A balance's glass chamber has a post at each front corner, left and right being mirror images: 6,000 a year. Figures are for the right one, with x from the centreline, y rearward from the housing's middle and z from the bench.

It stands on a plastic deck at z 90 and carries a plastic frame at z 306. At both ends an M4 screw enters by up to 8.7 mm at (79.5, -46.5), tightened to 0.4 N m, and a 2.5 mm pin enters by 3 mm at (76.2, -41.8).

The front pane, 3 mm thick, is centred on y -50.5 with its edge at x 74.5. The side door, also 3 mm, is centred on x 83 and shuts to y -41.5. Neither may let in draughts.

Room: x 71.6 to 88, y -56 to -37.6. A 10 N shove on the frame is shared by four posts.

The same section is needed over the whole 216 mm, and the yearly need is 6,000 x 0.216 = 1,300 m, so I extrude it in 6063-T6. Both ends are machined alike. Turned end for end, one piece therefore serves left and right.

Screw port and pin hole run through the profile. The port is extruded at 3.3 mm, ready for an M4 thread 12 mm deep at each end, and needs no drilling.

The pane's groove is 3.6 mm wide and takes in 2.5 mm of glass. The door runs 3.5 mm into a slot 4.2 mm wide, which closes the gap to draughts, and stops 1 mm short of its bottom. The slot's mouth widens to 5.6 mm to lead the glass in.

A shove puts 2.5 x 216 = 540 N mm on a post's foot. The screw pulls with about 400 / (0.2 x 4) = 500 N, 7.5 mm from the nearest edge, so the joint stays shut.

The part in build123d (millimetres):

```python
"""Front post, the right one. x and y are as in the brief; z = 0 is the middle of its length, 198 above the bench."""

from math import radians, tan
from build123d import *

DRAFT = 1
DECK_Z = 90
GLASS = 3
GLASS_PLAY = 0.3
GROOVE = GLASS + 2 * GLASS_PLAY
DOOR_X = 83
PANES = {"front": (-50.5, 149), "rear": (123, 143)}  # y, width
FRONT_POST, FRONT_PORT, FRONT_PIN = (72, 87, -54, -38), (79.5, -46.5), (76.2, -41.8)  # x and y, from and to
POST_PIN_D = 2.6
DOOR_SLOT, LEAD_IN = (4.2, 9), 0.7  # where a door runs into the front post
PORT_DEPTH = 12
POST_TOP = 306


def peg(at, d, z0, z1, angle=DRAFT):
    """A round boss or core pin that narrows from z0 to z1; a negative angle widens it."""
    h, plane = abs(z1 - z0), Plane((*at, z0), z_dir=(0, 0, z1 - z0))
    return Solid.make_cone(d / 2, d / 2 - h * tan(radians(angle)), h, plane) if angle else Solid.make_cylinder(d / 2, h, plane)


def post(sizes, port, pin, radii, grooves):
    """An extruded post, tapped M4 at both ends; radii from the front inner corner round by the front outer one."""
    x0, x1, y0, y1 = sizes
    length = POST_TOP - DECK_Z
    with BuildPart() as piece:
        with BuildSketch() as profile:
            corners = [(x0, y0), (x1, y0), (x1, y1), (x0, y1)]
            Polygon(*corners, align=None)
            for corner, radius in zip(corners, radii):
                fillet(profile.vertices().sort_by_distance((*corner, 0))[0], radius)
            add(grooves, mode=Mode.SUBTRACT)
            for at, d in ((port, 3.3), (pin, POST_PIN_D)):
                with Locations(at):
                    Circle(d / 2, mode=Mode.SUBTRACT)
        extrude(amount=length / 2, both=True)
        add([peg(port, 4, s * length / 2, s * (length / 2 - PORT_DEPTH), 0) for s in (-1, 1)], mode=Mode.SUBTRACT)
    return piece.part


def pane_groove(x, name):
    return Pos(x, PANES[name][0]) * RectangleRounded(7.6, GROOVE, 0.4)


def mirrored(half):
    return half + [(-x, *rest) for x, *rest in half[::-1]]


def rounded(corners):
    """A face from corners (x, y), or (x, y, radius) where they are round."""
    with BuildSketch() as plan:
        Polygon(*[c[:2] for c in corners], align=None)
        for x, y, radius in (c for c in corners if len(c) > 2):
            fillet(plan.vertices().sort_by_distance((x, y, 0))[0], radius)
    return plan.face()


(w, depth), y = DOOR_SLOT, FRONT_POST[3]
mouth = [(w / 2 + LEAD_IN, 1), (w / 2 + LEAD_IN, 0), (w / 2, -2 * LEAD_IN), (w / 2, -depth / 2, 0.4)]

result = post(FRONT_POST, FRONT_PORT, FRONT_PIN, (0.5, 7, 0.5, 2.5), [pane_groove(FRONT_POST[0], "front"), Pos(DOOR_X, y) * rounded(mirrored(mouth[::-1]))])
```
